Behind a robot's connector panel lies an open cable room, and the joint between them must keep out dust and hose water. Please design the seal.

Positions are from the panel's centre, across and up. The steel panel measures 440 x 176 x 4 mm, with corners of 10 mm radius. It covers a window of 390 x 128 mm, with corners of 14 mm radius, in a painted iron casting, whose machined seat is a little larger than the panel. Ten M6 screws hold it: at ±208 and ±70 across, 77 above and below, and at ±208 on the centre line. Each screw clamps through a steel ring, 10 mm outside and 2 mm thick, so the gap is 2 mm everywhere. The panel comes off for service and goes back on the same seal. The yearly need is 60.

Between screws up to 140 mm apart, a 4 mm panel can't press a hard gasket evenly, so the seal has to be soft. I choose closed-cell EPDM foam, which passes no water through its cut edges. Unlike polyethylene foam, it springs back well enough to seal again after service.

The rings fix the gap at 2 mm. From 3 mm sheet the foam is squeezed by a third, however hard the screws are turned.

It is one closed frame, with no joint to leak at a corner. It follows the panel outside and the window inside, which gives a band 25 mm wide at the ends and 24 along the top and bottom. The ten holes are 10 mm, so the foam holds the steel rings in place while the panel is offered up. At least 8 mm of foam remain between each hole and the window, so water that gets in along a screw still meets a seal.

I laser-cut it; 60 a year don't repay a punching die.

CAD program (FreeCAD, mm):

```python
"""Panel gasket."""

import FreeCAD as App
import Part
from FreeCAD import Vector

PANEL_W = 440
PANEL_H = 176
FOAM_T, PANEL_SPACER = 3, (6.4, 10, 2)  # the screws clamp through spacers, which squeeze the panel's gasket by a third
WINDOW_W, WINDOW_H = 390, 128
PANEL_SCREWS = [(y, z) for y in (-208, -70, 70, 208) for z in (-77, 77)] + [(-208, 0), (208, 0)]


def oblong(w, h, r, thick):
    """A centred plate with rounded corners."""
    box = Part.makeBox(w, h, thick, Vector(-w / 2, -h / 2, 0))
    return box.makeFillet(r, [e for e in box.Edges if e.BoundBox.ZLength > thick / 2])


def round_holes(places, d, thick):
    return [Part.makeCylinder(d / 2, thick, Vector(x, y, 0)) for x, y in places]


gasket = oblong(PANEL_W, PANEL_H, 10, FOAM_T)
window = oblong(WINDOW_W, WINDOW_H, 14, FOAM_T)
result = gasket.cut([window, *round_holes(PANEL_SCREWS, PANEL_SPACER[1], FOAM_T)])
Part.show(result)
```
